Each of a gripper's three jaws, 1,800 a year, carries a finger and slides 6 mm inward from its open place, in a greased aluminium T-slot that ends 55 mm from the gripper's axis. Above the finger's seat the slot is 12 mm wide up to 10 mm and 18.4 mm up to 16.5 mm, a fixed plate reaches 20 mm out and 2.2 mm up, and the drive is a T-hook, its head 8 by 3.47 mm on a 4 mm neck, whose outer face starts 19 mm out at 2.5 mm height and climbs outward at 45 degrees. The hook is 8.5 mm high and rises 6 mm as the jaw closes. The finger brings two M5 screws 17 mm apart, centred 42 mm out, a 5 mm dowel between them and a 6 mm cross key; the hook pulls with 1,330 N square to its slope, or 4,000 N if it grips alone, and the finger with 1,500 N out of the slot. One of the three slots can take a probe through its roof, 51 mm out, where the open jaw's back covers it.

Sliding faces and thin sections around the hook call for a hard, strong steel: 16MnCr5, milled from flat bar, case-hardened, then ground where it slides.

The jaw is 43 mm long. Its 11.94 mm stem guides it sideways with 0.06 mm of play before the slot is anodised, which takes up some of it, and the 18 mm crossbar stays clear of the slot's sides. At 1,500 N the crossbar bears hardest at the lips' outer end, at about 13 MPa.

The inner end slopes at 45 degrees and holds a T-recess with 3 mm lips. The stem leaves walls of 1.77 mm beside it, and 1.62 mm at the grinding relief. Taken as plain strips, they see about 300 MPa under 1,330 N and 900 MPa if the jaw grips alone, which must be tested.

The underside is stepped back 2.4 mm as far as 26.7 mm out, so the closed jaw passes over the plate with 0.2 mm to spare. A lead-in helps the crossbar onto the slot's lips, and a shallow pocket in the back stores grease.

The part in OpenSCAD (millimetres):

```openscad
// Jaw.

$fn = 96;
eps = 0.01;

// Bores are [d, depth, mouth, drill, drill_depth]; 0 means none, or as the bore
DRILL_POINT = 0.3;  // height of a 118 degree point, in diameters
FLANGE_Z0 = 10;
EDGE = 0.2;  // each hole's cutter starts this far above the surface
JAW_END = 55.7;
JAW_H = 16.5;
STEM_W = 12;
BAR_W = 18;
JAW_CHAMFER = 0.3;
BAR_Z = FLANGE_Z0;
JAW_TIP = 12.7;
TIP_LEAD = 0.5;
GUIDE_PLAY = 0.06;
RELIEF_W = 3;
RELIEF_DEPTH = 0.15;
// lead-in under the crossbar's inner end
BAR_LEAD = 0.8;
BAR_LEAD_DEPTH = 1.1;
BAR_LEAD_T = 6.5;
BAR_LEAD_W = 3;
END_HOLE_Z = 12.5;
END_HOLE = [3.6, 9, 0, 0, 0];
FINGER_U = 42;
FINGER_PITCH = 17;
FINGER_TAPS = [
    [5, 7.5, 5.4, 4.2, 10],
    [5, 7.5, 5.4, 4.2, END_HOLE_Z - 0.5]  // the outer one opens into the end hole
];
// ground cross groove and H7 hole that locate the finger
KEY_W = 6;
KEY_DEPTH = 2;
FINGER_LOCATOR = [5, 4.5, 5.4, 4.8, 5.2];
// the step that passes over the front cover
STEP_U = 26.7;
STEP_Z = 2.4;
// grease pocket in the jaw's back, short of the probe
GREASE_U = 41.5;
GREASE_L = 12;
GREASE_W = 6;
GREASE_DEPTH = 0.5;
WEDGE_ANGLE = 45;
NOSE_Z = 2.5;
HOOK_U = 19;
HOOK_W = 8;
HOOK_T = 3.5;
NECK_W = 4;
LIP_T = 3;
HOOK_ROOM = 0.2;

FINGER_SCREWS = [for (side = [-1, 1]) FINGER_U + side * FINGER_PITCH / 2];
BAR_END_Y = (BAR_Z + GUIDE_PLAY / 2 - NOSE_Z) / cos(WEDGE_ANGLE)
    - (HOOK_T + LIP_T) * tan(WEDGE_ANGLE);  // up the jaw's slope

stem = (STEM_W - GUIDE_PLAY) / 2;
under = BAR_Z + GUIDE_PLAY / 2;
back = JAW_H - GUIDE_PLAY / 2;

// The outer face of a hook: x runs across it, y up the slope, and z out toward the jaw.
module slope(level = 0) {
    translate([HOOK_U, 0, NOSE_Z])
        rotate([0, 90 + WEDGE_ANGLE, 0])
            rotate([0, 0, 90])
                translate([0, 0, level])
                    children();
}

// A slot along x, given between the centres of its ends.
module slot(length, width) {
    hull()
        for (side = [-1, 1])
            translate([side * length / 2, 0])
                circle(d = width);
}

// A drilled, reamed or tapped hole with its countersink and drill point, sunk down from z = 0.
module drilled(bore) {
    r = bore[0] / 2;
    depth = bore[1];
    drill = bore[3] > 0 ? bore[3] : bore[0];
    reach = bore[4] > 0 ? bore[4] : depth;
    sink = bore[2] > 0 ? EDGE + (bore[2] - bore[0]) / 2 : 0;
    rotate_extrude()
        polygon([
            [0, EDGE], [r + sink, EDGE], [r, EDGE - sink], [r, -depth],
            [drill / 2, -depth], [drill / 2, -reach], [0, -reach - DRILL_POINT * drill]
        ]);
}

// T-section with chamfered crossbar and outer end
module t_bar() {
    c = JAW_CHAMFER;
    length = JAW_END - JAW_TIP;
    half = BAR_W / 2;
    top = (under + back) / 2;  // the stem ends inside the crossbar
    translate([JAW_TIP, 0, 0])
        rotate([90, 0, 90]) {
            hull() {
                linear_extrude(length - c)
                    polygon([[-stem, 0], [stem, 0], [stem, top], [-stem, top]]);
                linear_extrude(length)
                    polygon([[-stem + c, c], [stem - c, c], [stem - c, top], [-stem + c, top]]);
            }
            hull() {
                linear_extrude(length - c)
                    polygon([
                        [-half, under], [half, under], [half, back - c],
                        [half - c, back], [-half + c, back], [-half, back - c]
                    ]);
                linear_extrude(length)
                    polygon([
                        [-half + c, under + c], [half - c, under + c],
                        [half - c, back - c], [-half + c, back - c]
                    ]);
            }
        }
}

difference() {
    t_bar();

    // Relief in the stem's sides, under the crossbar
    for (side = [-1, 1])
        translate([0, side * stem - RELIEF_DEPTH, under - RELIEF_W])
            cube([JAW_END + eps, 2 * RELIEF_DEPTH, RELIEF_W]);

    // Step for the front cover, and the finger's cross groove
    translate([0, -BAR_W / 2, -eps])
        cube([STEP_U, BAR_W, STEP_Z + eps]);
    translate([FINGER_U - KEY_W / 2, -BAR_W / 2, -eps])
        cube([KEY_W, BAR_W, KEY_DEPTH + eps]);

    // Lead-in at the stem's inner corners
    for (side = [-1, 1])
        translate([JAW_TIP, side * stem, -eps])
            linear_extrude(BAR_Z + eps)
                circle(TIP_LEAD, $fn = 4);

    // Sloping inner end with the T-recess for the hook
    slope(-HOOK_T - LIP_T - JAW_H)
        translate([-BAR_W, -JAW_END / 2, 0])
            cube([2 * BAR_W, JAW_END, JAW_H]);
    slope(-HOOK_T - LIP_T - eps)
        translate([-NECK_W / 2 - HOOK_ROOM, -JAW_END / 2, 0])
            cube([NECK_W + 2 * HOOK_ROOM, JAW_END, LIP_T + 2 * eps]);
    slope(-HOOK_T)
        translate([-HOOK_W / 2 - HOOK_ROOM, -JAW_END / 2, 0])
            cube([HOOK_W + 2 * HOOK_ROOM, JAW_END, HOOK_T]);

    // Lead-in under both sides of the crossbar, where it runs onto the body's lips
    slope(-HOOK_T - LIP_T - eps)
        for (side = [-1, 1])
            translate([side * (BAR_LEAD_T + BAR_W / 2), BAR_END_Y + BAR_LEAD - BAR_LEAD_W / 2, 0])
                linear_extrude(BAR_LEAD_DEPTH + eps)
                    slot(BAR_W, BAR_LEAD_W);

    // Grease pocket and holes
    translate([GREASE_U, 0, JAW_H - GREASE_DEPTH])
        linear_extrude(GREASE_DEPTH + eps)
            slot(GREASE_L - GREASE_W, GREASE_W);
    for (i = [0, 1])
        translate([FINGER_SCREWS[i], 0, 0])
            rotate([180, 0, 0])
                drilled(FINGER_TAPS[i]);
    translate([FINGER_U, 0, KEY_DEPTH])
        rotate([180, 0, 0])
            drilled(FINGER_LOCATOR);
    translate([JAW_END, 0, END_HOLE_Z])
        rotate([0, 90, 0])
            drilled(END_HOLE);
}
```
